Above the camera in a robot's face there is a gap that should disappear behind a dark panel. Heights are from the bottom of the chin. The gap runs from 104.7 to 108 mm, and above it is a flat brow to which the panel can be fixed. A raised light ring surrounds the brow: its inner edge has a crown at 117.9 mm with a radius of 91.9 mm, and runs into shoulders of radius 21.2 mm, whose centres lie 23 mm to each side and 92.8 mm up. The camera looks down by 45 degrees, but its view up to the horizontal must stay free, so nothing may hang below 102 mm. There is no load except cleaning. 1,000 are needed a year.

This is a flat, dark cover with a curved outline, so it can be laser cut from 2 mm black acrylic. The beam leaves a glossy edge, and 1,000 a year need no mould. It also leaves stress in that edge, which alcohol in a cleaner or solvent in a glue can craze. So the cut panels are annealed for two hours at 70 to 80 °C, and the glue must be free of solvent.

The upper outline follows the light ring 0.2 mm inside it, with a crown of radius 91.7 mm and shoulders of 21 mm. An even gap that narrow looks intended and still lets the panel drop in.

The lower edge is straight and lies 104 mm above the chin. That is 0.7 mm below the gap that it hides, and 2 mm above the limit for the camera's view. The piece is then about 82 mm wide and 13.7 mm high. Nearly 10 mm of that height lies on the brow, which is ample for a thin film of glue, so it needs no holes.

The part in build123d (millimetres):

```python
"""Visor. x points to the robot's left and y up, with the bottom of the chin at y = 320; the back lies on z = 0."""

import math
from build123d import *

FAR = 600
CHIN = 320
FACE_ARCS = [(38, 62), (142, 31), (27, 68)]  # up from the chin, (radius, angle); the brow's arc closes the ring
LIGHT_RING = (0.8, 5, 3)
BROW, VISOR_T = 424, 2  # the visor reaches down to here


def face_outline(inset):
    """The ring round the face, so much inside its edge, on z = 0: u to the left, v up."""
    on_arc = lambda centre, r, angle: centre + Vector(math.sin(math.radians(angle)), -math.cos(math.radians(angle))) * r
    here, heading, arcs = Vector(0, CHIN), 0, []
    for r, angle in (*FACE_ARCS, (None, 180 - sum(angle for _, angle in FACE_ARCS))):
        r = r or here.X / math.sin(math.radians(heading))
        centre = on_arc(here, -r, heading)
        arcs.append([on_arc(centre, r - inset, heading + angle * part) for part in (0, 0.5, 1)])
        here, heading = on_arc(centre, r, heading + angle), heading + angle
    arcs += [[Vector(-p.X, p.Y) for p in arc[::-1]] for arc in arcs[::-1]]
    return Face(Wire([Edge.make_three_point_arc(*arc) for arc in arcs]))


with BuildPart() as visor:
    with BuildSketch():
        add(face_outline(LIGHT_RING[0] + LIGHT_RING[1] + 0.2))
        with Locations((0, BROW)):
            Rectangle(FAR, FAR, align=(Align.CENTER, Align.MAX), mode=Mode.SUBTRACT)
    extrude(amount=VISOR_T)

result = visor.part
```
